- Carries a turning frame's bracket on a hollow reducer.
- Datum: the reducer's output face, on its axis.
- Reducer side: a recess 80 mm in diameter and 5 mm deep for centring, nine M12 threads on a 142 mm circle from 0 degrees, and an O-ring round the recess.
- A pipe, 46 mm at its seat and 35 mm inside, is pressed in from the reducer's side to 16 mm past the datum. Air lines run on through it.
- Bracket side: a 4 mm insulating disc lies 23 mm from the datum. Its collar has a 50 mm bore and ends 39 mm from the datum.
- Six M12 screws on a 100 mm circle, from 90 degrees, hold the bracket. Three 16 mm pins on a 168 mm circle, at 20, 140 and 260 degrees, back them up.
- Peak torque is 2,450 N m. 300 a year.

Everything here is concentric, so the piece is turned from C45 and its holes are made on the mill. The disc is 200 mm across and 23 mm thick, which leaves 8 mm outside the pin holes.

A 79.97 mm spigot, 4 mm long, centres it in the reducer. On the other side a 49.85 mm nose carries the insulator's collar.

Nine M12 at 35 kN hold 9 × 35 × 0.16 × 0.071 = 3.6 kN m by friction, above the peak. Their heads sink into 12.6 mm counterbores, because the insulating disc must lie flat over them, and 10.4 mm of steel stays beneath.

The six bracket threads run right through. Each lies 10 degrees from its nearest counterbore, with 7 mm of metal between.

The pin holes are reamed 0.03 mm under size for a press fit. The pipe's seat is ground and ends at a shoulder, where the bore narrows to 36 mm.

The model, in build123d:

```python
"""Output flange.

z runs along the axis from the reducer toward the bracket. The brief's datum, the reducer's output face, is at z = 94.
"""

import math
from typing import NamedTuple
from build123d import *

class Holes(NamedTuple):
    """Like holes in one face. "out" is the face's normal; the depth of a blind tapped hole is that of its thread."""

    spots: list
    d: float
    depth: float
    out: tuple = (0, 0, 1)
    tapped: bool = False
    blind: bool = False
    reamed: bool = False
    counterbore: tuple = None
    countersink: float = None
    fine: float = None

    @property
    def pitch(self):
        return self.fine or PITCH[self.d]

    @property
    def tap_drill(self):
        return self.d - self.fine if self.fine else TAP_DRILL[self.d]


class Turned(NamedTuple):
    """A round piece: its outside and its bore as steps (diameter, from z, to z), and the chamfer on its edges.

    "lead" is a cone in place of the outside's first chamfer: its smallest diameter, and its length.
    """

    outside: list
    inside: list = []
    edge: float = 0.5
    lead: tuple = None


def ring(circle, count, z, first=0, centre=(0, 0)):
    """Evenly spaced spots on a bolt circle."""
    return [polar(circle, first + 360 * k / count, z, centre) for k in range(count)]


def polar(circle, angle, z, centre=(0, 0)):
    return (centre[0] + circle / 2 * math.cos(math.radians(angle)), centre[1] + circle / 2 * math.sin(math.radians(angle)), z)


def lifted(spots, z):
    return [(x, y, z) for x, y, _ in spots]


DOWN = (0, 0, -1)
PITCH = {4: 0.7, 5: 0.8, 6: 1, 8: 1.25, 10: 1.5, 12: 1.75}
TAP_DRILL = {4: 3.3, 5: 4.2, 6: 5, 8: 6.8, 10: 8.5, 12: 10.2}
CLEARANCE = {4: 4.5, 6: 6.6, 8: 9, 10: 11, 12: 13.5}
COUNTERBORE_M12 = (20, 12.6)
RUN_OUT = 2  # pitches drilled past a blind thread
PILOT_PLAY, LAMINATE_PLAY = 0.03, 0.15  # off a spigot's diameter
DOWEL_PRESS = 0.03
SKIM = 1  # milled off a seat after welding
BRACKET_T = 25.4
HEAD_Y = -1418
BRACKET_Y = 1298  # the bracket's back, from the frame's middle
BRACKET_SPOTS = ring(100, 6, BRACKET_T, 90)
BUSH_SEATS = Holes(ring(168, 3, 0, 20), 22, 19, DOWN, blind=True)  # in the bracket, for the bushes round the drive pins
REDUCER_FACE = 94
CARRIER_PILOT = 80
CARRIER_THREADS = Holes(ring(142, 9, REDUCER_FACE), 12, 30, tapped=True, blind=True)
FLANGE_D = 200
INSULATOR_T = 4
HEAD_BRACKET = -BRACKET_Y - HEAD_Y + SKIM
FLANGE_FACE = HEAD_BRACKET - INSULATOR_T
FLANGE_BACK, FLANGE_NOSE, NOSE_D = REDUCER_FACE - 4, HEAD_BRACKET + 12, 50
PIPE_SEAT = 46
PIPE_END = FLANGE_BACK + 20
OUTPUT_FLANGE = Turned([(CARRIER_PILOT - PILOT_PLAY, FLANGE_BACK, REDUCER_FACE), (FLANGE_D, REDUCER_FACE, FLANGE_FACE), (NOSE_D - LAMINATE_PLAY, FLANGE_FACE, FLANGE_NOSE)],
                       [(PIPE_SEAT, FLANGE_BACK, PIPE_END), (36, PIPE_END, FLANGE_NOSE)])
FLANGE_HOLES = Holes(lifted(CARRIER_THREADS.spots, FLANGE_FACE), CLEARANCE[12], FLANGE_FACE - REDUCER_FACE, counterbore=COUNTERBORE_M12)
FLANGE_THREADS = Holes(lifted(BRACKET_SPOTS, FLANGE_FACE), 12, FLANGE_FACE - REDUCER_FACE, tapped=True)
DRIVE_PIN_D = 16
DRIVE_PIN_HOLES = Holes(lifted(BUSH_SEATS.spots, FLANGE_FACE), DRIVE_PIN_D - DOWEL_PRESS, FLANGE_FACE - REDUCER_FACE, reamed=True)


def drill(*patterns):
    """Cuts hole patterns into the piece being built."""
    for holes in patterns:
        down = (Align.CENTER, Align.CENTER, Align.MAX)
        with Locations(*[Plane(spot, z_dir=holes.out) for spot in holes.spots]):
            Cylinder(holes.d / 2, holes.depth, align=down, mode=Mode.SUBTRACT)
            if holes.tapped and holes.blind:
                Cylinder(holes.tap_drill / 2, holes.depth + RUN_OUT * holes.pitch, align=down, mode=Mode.SUBTRACT)
            if holes.counterbore:
                Cylinder(holes.counterbore[0] / 2, holes.counterbore[1], align=down, mode=Mode.SUBTRACT)
            if holes.countersink:
                Cone(holes.d / 2, holes.countersink / 2, (holes.countersink - holes.d) / 2, align=down, mode=Mode.SUBTRACT)


def stepped(steps, edge, outward, lead=None):
    """The (diameter, z) points along a row of steps, with each edge that stands out chamfered."""
    points = []
    for k, (d, z0, z1) in enumerate(steps):
        ends = []
        for z, inward, other in ((z0, 1, k - 1), (z1, -1, k + 1)):
            rise = outward * (d - steps[other][0]) / 2 if 0 <= other < len(steps) else math.inf
            size = min(edge, rise, (z1 - z0) / 2.5)
            ends += [(d - 2 * outward * size, z), (d, z + inward * size)][::inward] if size > 0 else [(d, z)]
        points += [p for p in ends if not points or math.dist(p, points[-1]) > 1e-6]
    if lead:
        points[:2] = [(lead[0], steps[0][1]), (steps[0][0], steps[0][1] + lead[1])]
    return points


def half_section(piece):
    """The sketch that a round piece is revolved from."""
    outside = stepped(piece.outside, piece.edge, 1, piece.lead)
    inside = stepped(piece.inside, piece.edge, -1) or [(0, outside[0][1]), (0, outside[-1][1])]
    with BuildSketch(Plane.XZ) as sketch:
        Polygon(*[(d / 2, z) for d, z in outside + inside[::-1]], align=None)
    return sketch.sketch


def revolved(piece, *patterns):
    """A round piece with its hole patterns."""
    with BuildPart() as part:
        revolve(half_section(piece), Axis.Z)
        drill(*patterns)
    return part.part


result = revolved(OUTPUT_FLANGE, FLANGE_HOLES, FLANGE_THREADS, DRIVE_PIN_HOLES)
```
